A leaning gym mast needs a strut behind each of its two columns, 600 a year. Each strut runs from the base's rear bar up to the back of the column.

Measured from the front of the column's foot, at floor level:
- lower joint: centred 650 mm behind and 46 mm up, on the level top of a 50 mm deep steel tube;
- upper joint: centred 351 mm behind and 1,087 mm up, on the column's flat back, which leans 15° rearward. The column is 60 mm deep and stands on an 8 mm floor plate.

Sideways, the drive's cover reaches 146 mm from the machine's centre line and the column's outer face is at 175 mm. The strut must stay between them. A transport-wheel bracket is joined to its outer side near the foot, 172.5 mm from the centre line.

Worst load: 2 kN along the strut, push or pull. Indoor use, wet cleaning.

The room between cover and column face is 29 mm, so I choose 50 × 25 × 2 mm box tube with its narrow side across. It clears the cover by 1.5 mm, and its outer side is the flat face that the wheel bracket needs. The 50 mm side lies fore and aft, as does the rear bar's. Cut at 16° it measures 52 mm, so the foot stands 1 mm past the bar at front and back, and the welds there fill the bar's rounded edges.

The joints are 299 mm apart in depth and 1,041 mm in height, which gives a centre length of 1,083 mm and a lean of 16° toward the column. The foot is mitred by 16° to sit on the level bar. The top meets the column at 31°, so it is cut to a long, slanting face with plenty of weld.

Buckling does not govern. About the weak axis, π² × 210,000 × 28,600 / 1,083² gives some 51 kN against 2 kN. S235 is ample and welds easily. The tube needs two saw cuts and no other work, then powder coat after welding.

The part in FreeCAD (millimetres):

```python
"""Brace.

The origin is the lower joint, in the middle of the foot. z runs up the strut's
centre line, x across the machine, and y square to both, toward the rear.
"""

from math import cos, radians, sin, tan
import FreeCAD as App
import Part
from FreeCAD import Vector

PLATE = 8
LEAN = 15  # back from upright
SIN, COS = (f(radians(LEAN)) for f in (sin, cos))
COLUMN_D = 60
REAR_Y = 650
REAR_Z = 21
TUBE_W, TUBE_H, TUBE_WALL = 25, 50, 2  # rear frame
TUBE_R = 3
BRACE_LEAN = 16
REAR_TOP = REAR_Z + TUBE_W
BRACE_L = (REAR_Y * COS - (REAR_TOP - PLATE) * SIN - COLUMN_D) / sin(radians(LEAN + BRACE_LEAN))
h = TUBE_H
length = BRACE_L
start = -BRACE_LEAN
end = 90 - LEAN - BRACE_LEAN


def rounded_bar(width, depth, radius):
    """Bar along z, centred on the strut's line, with its long edges rounded."""
    bar = Part.makeBox(width, depth, length + 2 * h, Vector(-width / 2, -depth / 2, -h))
    long_edges = [e for e in bar.Edges if e.BoundBox.ZLength > h]
    return bar.makeFillet(radius, long_edges)


bore = rounded_bar(TUBE_W - 2 * TUBE_WALL, h - 2 * TUBE_WALL, TUBE_R - TUBE_WALL)
tube = rounded_bar(TUBE_W, h, TUBE_R).cut(bore)

# side view between the two mitres, wider than the tube
start_rise = h * tan(radians(start))
end_rise = h * tan(radians(end))
side = Part.makePolygon([
    Vector(-TUBE_W, -h, -start_rise),
    Vector(-TUBE_W, h, start_rise),
    Vector(-TUBE_W, h, length + end_rise),
    Vector(-TUBE_W, -h, length - end_rise),
    Vector(-TUBE_W, -h, -start_rise),
])
mitres = Part.Face(side).extrude(Vector(2 * TUBE_W, 0, 0))

result = tube.common(mitres)
Part.show(result)
```
